Between a compression spring and a copper contact bar we need a carrier that tips on its heel, so that the contact can yield by about 3° after it touches. The heel stands on a 4 mm steel plate with a slot of 10.5 × 3.8 mm, and a 3 × 10 mm spring pin behind the plate must keep the carrier in and stop its swing at about 7°. From the heel's edge, the 20 mm wide contact with its copper link has its back face at a height of 31 mm and an M8 bolt 53 mm along, the spring's seat has a 6 mm press-in shank 29 mm along, and the contact pushes back with 46 N at 74 mm; 3,000 a year work without oil in dusty air.

A hinge pin would need oil, so the carrier simply stands on the end of its own plate. I laser-cut it from 3 mm DC01 steel, bend it once to an L 34 mm high and 63 mm long, and zinc-plate it. It is 20 mm wide, like the contact.

At the heel, a tongue 10 mm wide drops through the slot and leaves a 5 mm shoulder on each side to rock on. The pin's hole is 6.3 mm below the shoulders, so the pin lies 0.8 mm clear of the plate. Its front end, 6.5 mm from the rocking edge, closes that gap after about 7°.

The weakest section is at the 6 mm hole for the spring seat. If the rocker carries the contact force alone, the stress there is 46 N × 45 mm / (14 × 3² / 6) mm³ = 99 MPa, below the steel's yield of at least 140 MPa. That hole is reamed for the press fit; the bolt's hole is a plain 9 mm.

The part in build123d (millimetres):

```python
"""Rocker."""

from math import radians, sin, tan
from build123d import *

SIDES = (-1, 1)
BRACKET_T = 4
CONTACT_W = 20
CONTACT_T = 8
CONTACT_Z = 20
CONTACT_BOLT = 53
LINK_T = 3
ROCKER_T = 3
ROCKER_END = 63
TONGUE = 10
PIN_Z = -BRACKET_T - 2.3
LINK_Z = CONTACT_Z + CONTACT_T
ROCKER_TOP = LINK_Z + LINK_T + ROCKER_T
SEAT_LOW = 29
SEAT_HOLE = 6
LEFT = Rot(0, -90, 0)
HANG = (Align.CENTER, Align.CENTER, Align.MAX)
CUT = Mode.SUBTRACT


def rounded(points, closed):
    """Lines through (x, y) or (x, y, corner radius)."""
    p, edges, last = [Vector(*q[:2]) for q in points], [], None
    for i, q in enumerate(points):
        start = end = p[i]
        if len(q) > 2:
            a, b = (p[i - 1] - p[i]).normalized(), (p[(i + 1) % len(p)] - p[i]).normalized()
            half = radians(a.get_angle(b)) / 2
            start, end = p[i] + a * q[2] / tan(half), p[i] + b * q[2] / tan(half)
        if last is None:
            first = start
        elif (start - last).length > 1e-6:
            edges.append(Edge.make_line(last, start))
        if len(q) > 2:
            edges.append(Edge.make_three_point_arc(start, p[i] + (a + b).normalized() * (q[2] / sin(half) - q[2]), end))
        last = end
    return Wire(edges + [Edge.make_line(last, first)] * closed)


def outline(*points, mode=Mode.ADD):
    """Sketches a polygon, anticlockwise, with its corner radii."""
    add(Face(rounded(points, True)), mode=mode)


def bent(t, r, *points):
    """Sketches the section of a strip along its middle line; r is the inside radius unless a corner names its own."""
    p, rims = [Vector(*q[:2]) for q in points], ([], [])
    ways = [(b - a).normalized() for a, b in zip(p, p[1:])]
    for q, at, a, b in zip(points, p, ways[:1] + ways, ways + ways[-1:]):
        turn, inside = a.cross(b).Z, q[2] if len(q) > 2 else r
        for s, rim in zip(SIDES, rims):
            corner = at + Vector(0, 0, s * t / 2).cross(a + b) / (1 + a.dot(b))
            rim.append((corner.X, corner.Y) + ((inside + t * (s * turn < 0),) if abs(turn) > 1e-6 else ()))
    outline(*rims[0], *rims[1][::-1])


def holes(d, depth, places):
    """Holes that go in along -z of each place."""
    with Locations(*places):
        Cylinder(d / 2, depth, align=HANG, mode=CUT)


t = ROCKER_T
with BuildPart() as p:
    with BuildSketch(Plane.XZ):
        bent(t, t, (t / 2, 0), (t / 2, ROCKER_TOP - t / 2), (ROCKER_END, ROCKER_TOP - t / 2))
    extrude(amount=CONTACT_W / 2, both=True)
    with Locations((t / 2, 0, 0)):
        Box(t, TONGUE, 4.5 - PIN_Z, align=HANG)
    holes(3, t, [Pos(0, 0, PIN_Z) * LEFT])
    holes(SEAT_HOLE, t, [Pos(SEAT_LOW, 0, ROCKER_TOP)])
    holes(9, t, [Pos(CONTACT_BOLT, 0, ROCKER_TOP)])

result = p.part
```
